We need the front half of a robot gripper's housing, 2,000 a year, that covers the mechanism and meets a back half on the middle plane. Heights run from the tool face toward the fingers. The metal frame is 188 mm long and 27 mm wide at 41 to 47 mm, with M2.5 threads in its side at 43.5 mm, 28 mm to either side of the centre; other parts reach 15.4 mm from the middle plane up to 54.5 mm. A 63 mm round coupling enters at the top and an 8 mm cable grommet sits beside it, 75 mm off centre, while a 7 mm release tube leaves one end at 28 mm. Two fingers, 20 mm wide, pass out below; their outer flanks lie 26 mm from the centre when shut, and each travels about 40 mm, where the housing may stop it.

The housing carries no load while the fingers grip, so a moulded PC-ABS shell with a 2 mm wall is enough, and all its openings come out of the mould without later work.

It is held in two ways. Two posts reach in to the frame's side and take M2.5 screws, so the shell hangs on metal. Four more posts near the corners take tapping screws into the back half and keep the seam shut.

The case widens from 180 mm at the top to 206 mm at the fingers, since the frame needs 188 mm at mid-height. Its flank lies 18.5 to 17.5 mm from the middle plane and clears the widest part inside by about 0.3 mm. Nearer the top, a raised shoulder stands out to 19.8 mm.

Half of each opening lies in this shell: 63.6 mm for the coupling, 8 mm for the grommet, 7.1 mm for the release tube. The finger slot is 11 mm deep from the middle plane. Its ends meet the fingers' flanks after 39.7 mm of travel and are the outer stop.

CAD program (FreeCAD, mm):

```python
"""Hand front shell. Both halves are modelled on +X; the back one is turned round on the hand."""

import math
from math import radians, sin, tan
import FreeCAD as App
import Part
from FreeCAD import Vector

PLASTIC = 2
RELEASE_GUIDE = (7, 18)
METRIC = {2: (3.8, 1.5, 0.4, 2.3, 4.3), 2.5: (4.5, 2, 0.45, 2.8, 5), 3: (5.5, 2.5, 0.5, 3.4, 6), 4: (7, 3, 0.7, 4.5, 7.6), 5: (8.5, 4, 0.8, 5.5, 9), 6: (10, 5, 1, 6.6, 10.6)}
CLEAR, SINK = ({size: row[k] for size, row in METRIC.items()} for k in (3, 4))
ISO_R = 31.5
COUPLING = 9
HAND_TOP, HAND_BOTTOM = (2, 90, 18.5), (67, 103, 17.5)  # z, half length, half thickness
HAND_CORNERS = [(side * y, z) for y, z in ((84.6, 7.2), (96.8, 61.8)) for side in (1, -1)]
FRAME_Z, FRAME_HALF, FRAME_SCREWS, HAND_LEAD = (41, 46), (13.5, 94), 28, -75
WORM_AT = (0, 28)  # (x, z) of the motor's axis
FINGER_Z = 56
FINGER_FOOT = 61.5
STROKE = 40
FINGER_WIDTH = 20
FINGER = [(13, FINGER_Z), (48, FINGER_Z), (48, FINGER_FOOT), (26, FINGER_FOOT, 3.5), (26, 72, 6), (15, 94, 8), (15, 112, 2), (8, 112), (8, 91, 6), (13, 70, 8)]  # (y, z) when shut; flat flanks


def outline(corners, x):
    """A closed wire across X from rounded corners (y, z, radius)."""
    points = [Vector(x, y, z) for y, z, radius in corners]
    arcs = []
    for i, (y, z, radius) in enumerate(corners):
        at = points[i]
        back = (points[i - 1] - at).normalize()
        ahead = (points[(i + 1) % len(points)] - at).normalize()
        half = back.getAngle(ahead) / 2
        reach = radius / tan(half)
        middle = at + (back + ahead).normalize() * (radius / sin(half) - radius)
        arcs.append((at + back * reach, middle, at + ahead * reach))
    edges = []
    for i, arc in enumerate(arcs):
        edges.append(Part.LineSegment(arcs[i - 1][2], arc[0]).toShape())
        edges.append(Part.Arc(*arc).toShape())
    return Part.Wire(edges)


def peg(at, way, d, length, draft=0):
    """A round body from a point along a direction; with draft it widens on its way."""
    if draft:
        return Part.makeCone(d / 2, d / 2 + length * tan(radians(draft)), length, Vector(*at), Vector(*way))
    return Part.makeCylinder(d / 2, length, Vector(*at), Vector(*way))


def ruled(*wires):
    return Part.makeLoft(list(wires), True, True)


def less(room, *features):
    """A shell's room, less what stands in it."""
    for feature in features:
        room = max(room.cut(feature).Solids, key=lambda solid: solid.Area)
    return room


def hand_body(depth=0):
    """One half of the hand's housing, on +X: a flat case that widens toward the fingers, with a raised shoulder."""
    (top, short, thick), (low, long, thin) = HAND_TOP, HAND_BOTTOM

    def edge(x, less):
        return outline([(less - short, top + less, 9 - less), (short - less, top + less, 9 - less), (long - less, low - less, 7 - less), (less - long, low - less, 7 - less)], x)

    def shoulder(x, less):
        y, z1, z2 = 79 - less, top + 3 + depth + less / 4, 38 - less * 1.5
        return Part.makePolygon([Vector(x, -y, z1), Vector(x, y, z1), Vector(x, y, z2), Vector(x, -y, z2), Vector(x, -y, z1)])

    # everything under the sloping flank, drawn one case height past each end
    height, slope = low - top, thick - thin
    under = [(-10, top - height), (thick - depth + slope, top - height), (thin - depth - slope, low + height), (-10, low + height)]
    flank = Part.Face(Part.makePolygon([Vector(x, -120, z) for x, z in under + under[:1]])).extrude(Vector(0, 240, 0))
    case = ruled(edge(-depth, depth), edge(22, depth + 0.7)).common(flank).Solids[0]
    case = case.makeFillet(3.5 - depth, max(case.Faces, key=lambda face: face.CenterOfMass.x).Edges)
    return case.fuse(ruled(shoulder(thick - 4 - depth, depth / 2), shoulder(thick + 1.3 - depth, 6 + depth / 2))).removeSplitter()


HAND_SIDE_SCREWS = [(end * FRAME_SCREWS, sum(FRAME_Z) / 2) for end in (1, -1)]
HAND_SEATS = (FRAME_HALF[0] + 1.8, 4)  # heights of the screws' heads over the parting: at the frame, at the corners
HAND_FLARE = math.atan2(HAND_BOTTOM[1] - HAND_TOP[1], HAND_BOTTOM[0] - HAND_TOP[0])
HAND_RELEASE = Vector(WORM_AT[0], HAND_TOP[1] + (WORM_AT[1] - HAND_TOP[0]) * tan(HAND_FLARE), WORM_AT[1])


def hand_pockets(front, more=0):
    pockets = [peg((HAND_SEATS[0] - more, *at), (1, 0, 0), SINK[2.5] + more, 8, 1) for at in HAND_SIDE_SCREWS]
    return pockets + [peg((HAND_SEATS[1] - more, *at), (1, 0, 0), 4.6 + more, 20, 0.7) for at in HAND_CORNERS] * front


def hand_openings(front):
    """For the coupling, the fingers, the lead and the release."""
    half = STROKE + FINGER[4][0] - 0.35
    corners = [(-1, -half - 0.7), (FINGER_WIDTH / 2 + 1, -half), (FINGER_WIDTH / 2 + 1, half), (-1, half + 0.7)]
    slot = Part.Face(Part.makePolygon([Vector(x, y, HAND_BOTTOM[0] - 3) for x, y in corners + corners[:1]]))
    side = 1 if front else -1
    release = peg((side * HAND_RELEASE.x, side * (HAND_RELEASE.y + 2), HAND_RELEASE.z), (0, -side, 0), RELEASE_GUIDE[0] + 0.1, 6)
    return [release, peg((0, 0, -5), (0, 0, 1), 2 * ISO_R + 0.6, COUPLING + 5.2), slot.extrude(Vector(0, 0, 5)), peg((0, side * HAND_LEAD, 0), (0, 0, 1), 8, 5)]


front = True

posts = [peg((0, *at), (1, 0, 0), 7 if front else 5.2, 22, 0.7) for at in HAND_CORNERS] + [peg((FRAME_HALF[0], *at), (1, 0, 0), 8, 6, 2) for at in HAND_SIDE_SCREWS]
shell = hand_body()
shell = shell.cut(less(hand_body(PLASTIC), *posts))
shell = shell.cut(hand_pockets(front) + hand_openings(front))
shell = shell.cut([peg((10, *at), (1, 0, 0), CLEAR[2.5], 6) for at in HAND_SIDE_SCREWS])
shell = shell.cut([peg((5, *at), (-1, 0, 0), 2.4, 6, 0.7) if front else peg((10, *at), (-1, 0, 0), 1.65, 11, 0.5) for at in HAND_CORNERS])

result = shell.removeSplitter()
Part.show(result)
```
